Each end of a row of AA cells needs a terminal to which a 24 AWG lead is soldered. We use 4,000 a year.

The terminal stands upright against the inside of a plastic end wall. A 2.5 mm brass rivet with a 4.4 mm head fixes it, and its centre is 7.3 mm above the tray's floor. Below the rivet, two ribs 3.6 mm apart keep the terminal from turning while it is riveted. The lead arrives from below, through the floor.

At one end of the row the rivet's head is the cell's contact; at the other a spring is riveted on over the terminal. Whatever lies under them must be flat and thin. Current is 2 A at most. The plastic is polypropylene, so soldering should be quick and away from the rivet.

This is a flat strip of C260 brass, 0.3 mm thick, stamped, tumbled and nickel-plated. Brass solders well and conducts well enough. At its narrowest, beside the lead's hole, it has (3.4 - 1.2) × 0.3 = 0.66 mm², so 2 A is 3 A/mm².

A round eye of 5 mm is a little larger than the rivet's head and has a 2.6 mm hole. From it a tail 3.4 mm wide hangs between the ribs with 0.1 mm on each side, so the tag can't swing as the rivet is set. The tail ends 7.2 mm below the rivet's centre, just off the floor.

The lead hooks through a 1.2 mm hole, 5.5 mm from the rivet. That is as far as the tail allows, so the joint heats before the rivet does. The inside corners between eye and tail are rounded at 0.5 mm.

The model, in CadQuery:

```python
"""Solder tag. The rivet's centre is the origin, z = 0 lies against the end wall, and +y points down as fitted."""

import cadquery as cq

END_PLAY = 0.1
STRIP_T = 0.3
EYE_D = 5
EYELET_D = 2.5
TAG_L, TAG_W, TAG_HOLE = 5.5, 3.4, 1.2

eye = cq.Workplane("XY").circle(EYE_D / 2).extrude(STRIP_T)
tongue = (
    cq.Workplane("XY")
    .center(0, TAG_L / 2)
    .slot2D(TAG_L + TAG_W, TAG_W, 90)
    .extrude(STRIP_T)
)

tag = (
    eye.union(tongue)
    .edges("|Z")
    .filter(lambda e: 1 < e.Center().y < TAG_L - 1)
    .fillet(0.5)
    .faces(">Z")
    .workplane(origin=(0, 0, 0))
    .hole(EYELET_D + END_PLAY)
    .moveTo(0, TAG_L)
    .hole(TAG_HOLE)
)

result = tag
```
